- Joins a front castor to a rocking wheel carrier on an indoor robot, one on each side; 2,000 a year.
- Right-hand positions: x from the robot's centre line, y rearward from the drive axle, heights from the floor.
- The carrier is a block from x 92 to 128 and y -90 to 25, with its top at 100. It has M6 threads at (110 ±10, -60 ±20) and rocks about a cross axis at y = -60, 88 high.
- The castor's 60 x 60 plate also has its top at 100. It is centred at (70, -140), with M5 holes on 48 x 48. The wheel's contact swings 20 mm round that centre.
- Rubber stops hang above at (110, -135) and (110, -10), with 17 mm faces 113 high. They should end the rocking at about 4 degrees castor-up and 6 degrees wheel-up.
- Worst load: 350 N upward at the castor.

Castor plate and carrier top lie at the same height, so a flat plate joins them with no bend. It is laser cut from 8 mm S235, tumbled and zinc plated.

The worst section is at the front pair of carrier screws, where the holes leave 37 mm of width. With the castor swung forward, 350 N acts 80 mm away: 28,000 / (37 x 8² / 6) = 71 MPa. Strength would allow less, but 8 mm also gives the M5 castor screws a full thread. It puts the top face 5 mm under the stops. The plate first touches their outer edges, at 3.4 degrees in front and 4.8 at the rear, and presses the rubber in by about 1 mm on the way to 4 and 6 degrees.

The tail runs back to y = 5 so that the rear stop lands on the plate. All holes go straight through, so the same piece turned over serves the left side. Corners are rounded to 6 mm.

The model, in FreeCAD:

```python
"""Castor arm. The right rocker's front half, which also meets the rubber stops; turned over, it is the left one's.
x and y are the robot's; z = 0 is the middle of the plate's thickness, 104 mm above the floor."""

import FreeCAD as App
import Part
from FreeCAD import Vector

CASTOR_HOLES = 48
FRONT_CASTOR = (70, -140)
ROCKER_Y = -60
ROCKER_POST_X = 135
ROCKER_POST = (12, 30)
BUSH_FLANGE, END_FLOAT = 1, 0.1
CARRIER_W = 36
CARRIER_X = ROCKER_POST_X - ROCKER_POST[0] / 2 - END_FLOAT - BUSH_FLANGE - CARRIER_W / 2
CASTOR_ARM_T, CASTOR_ARM_HOLES = 8, (20, 40)
BUFFER_Y = (-135, -10)


def grid(pitch, at=(0, 0)):
    return [(at[0] + i * pitch[0] / 2, at[1] + j * pitch[1] / 2) for i in (-1, 1) for j in (-1, 1)]


def holes(points, d, depth=12):
    """Holes reaching depth to both sides of the XY plane."""
    return [Part.makeCylinder(d / 2, 2 * depth, Vector(*p, -depth)) for p in points]


CASTOR_SCREWS = grid((CASTOR_HOLES, CASTOR_HOLES), FRONT_CASTOR)
CASTOR_ARM_SCREWS = grid(CASTOR_ARM_HOLES, (CARRIER_X, ROCKER_Y))

(x, y), pad = FRONT_CASTOR, CASTOR_HOLES / 2 + 8
inner, outer, tail = CARRIER_X - CARRIER_W / 2, CARRIER_X + CARRIER_W / 2, BUFFER_Y[1] + 15
plan = [(outer, tail), (inner, tail), (inner, ROCKER_Y - 10), (x - pad, y + pad), (x - pad, y - pad), (x + pad, y - pad), (outer, y - 10)]
outline = Part.makePolygon([Vector(*p, -CASTOR_ARM_T / 2) for p in plan + plan[:1]])
arm = Part.Face(outline).extrude(Vector(0, 0, CASTOR_ARM_T))
arm = arm.makeFillet(6, [e for e in arm.Edges if e.BoundBox.ZLength > CASTOR_ARM_T / 2])
arm = arm.cut(holes(CASTOR_ARM_SCREWS, 6.6) + holes(CASTOR_SCREWS, 5))

result = arm
Part.show(result)
```
